A robot's base joint turns 360 degrees and needs a mechanical stop 3 degrees past either end. A 12 mm hardened pin travels with the turntable on a radius of 90 mm. This piece stands on the fixed base in the pin's path, and is thrown from one side to the other as the pin passes.

It swings on a 10 mm shoulder screw, which leaves 10.5 mm for its thickness. From that pivot, the pin's lower end is 118 mm up and the turntable's underside 130 mm. A round polyurethane buffer, 36 mm across and 12 mm long, is fixed 78 mm above the pivot to take the blow. The joint's peak torque is 290 N m. The controller slows the arm so that it stops short of this stop. One goes into each robot, 40 a year.

A fixed stop 16 mm wide would cost (12 + 16)/90 rad, or 18 degrees of turn. So the dog leans 9 degrees each way, which gives that back and leaves the 3 degrees asked for.

It is a lever of 10 mm C45, laser-cut, with a reamed pivot hole, and blackened. The horn is 16 mm wide and ends 128 mm up: 2 mm under the turntable, with about 10 mm of the pin to catch. A curved slot, 37 mm wide, runs round the buffer. Its ends limit the swing and nearly fit the buffer's curve, so the blow is spread as the polyurethane gives. A closer slot, with 0.02 mm of room a side, would bind: neither a laser in 10 mm plate nor a moulded buffer can hold that. So I leave 0.5 mm a side. That room lets the dog lean 0.5/78 rad, or 0.4 degrees, further than the slot's arc, so the arc is 8.6 degrees each way and the dog still leans 9.

The pin pushes with 290/0.09 = 3.2 kN, some 122 mm up, so the buffer takes 3.2 × 122/78 = 5 kN. That is the drive's push alone: an arm that came on at speed would hit harder, so these loads hold only while the controller slows it. Round the slot I leave a 12 mm rim. Horn and buffer bend that rim together, so its strength is to be confirmed by a load test with 3.2 kN at the horn.

The model, in CadQuery:

```python
"""Stop dog. . It leans on the buffer with one end of its slot. The turntable's pin throws it over, and it stops J1 three degrees past either end of its range."""

import math
import cadquery as cq

DOG_T = 10
DOG_HORN = (16, 128)
DOG_SHANK = 24
DOG_SLOT = 78
DOG_RIM = 12
DOG_PLAY = 0.5  # between slot and buffer, a side: for laser cutting and a moulded buffer
DOG_SWING = 9
DOG_PIVOT = 10
BUFFER = (36, 12)


def arc_slot(width):
    """A plate in the shape of a slot bent about the pivot, with round ends."""
    a, h = math.radians(swing), width / 2
    inner, outer = DOG_SLOT - h, DOG_SLOT + h
    s, c = math.sin(a), math.cos(a)
    tip = (DOG_SLOT * s + h * c, DOG_SLOT * c - h * s)
    return (
        cq.Workplane("XY")
        .moveTo(-outer * s, outer * c)
        .threePointArc((0, outer), (outer * s, outer * c))
        .threePointArc(tip, (inner * s, inner * c))
        .threePointArc((0, inner), (-inner * s, inner * c))
        .threePointArc((-tip[0], tip[1]), (-outer * s, outer * c))
        .close()
        .extrude(DOG_T)
    )


width = BUFFER[0] + 2 * DOG_PLAY
swing = DOG_SWING - math.degrees(DOG_PLAY / DOG_SLOT)  # the play adds the rest of the dog's lean

horn = (
    cq.Workplane("XY", origin=(0, DOG_SLOT, 0))
    .box(DOG_HORN[0], DOG_HORN[1] - DOG_SLOT, DOG_T, centered=(True, False, False))
    .edges("|Z and >Y")
    .fillet(1)
)
shank = cq.Workplane("XY").box(DOG_SHANK, DOG_SLOT, DOG_T, centered=(True, False, False))

result = (
    arc_slot(width + 2 * DOG_RIM)
    .union(horn)
    .union(shank)
    .union(cq.Workplane("XY").circle(15).extrude(DOG_T))
    .cut(arc_slot(width))
    .cut(cq.Workplane("XY").circle(DOG_PIVOT / 2).extrude(DOG_T))
)
```
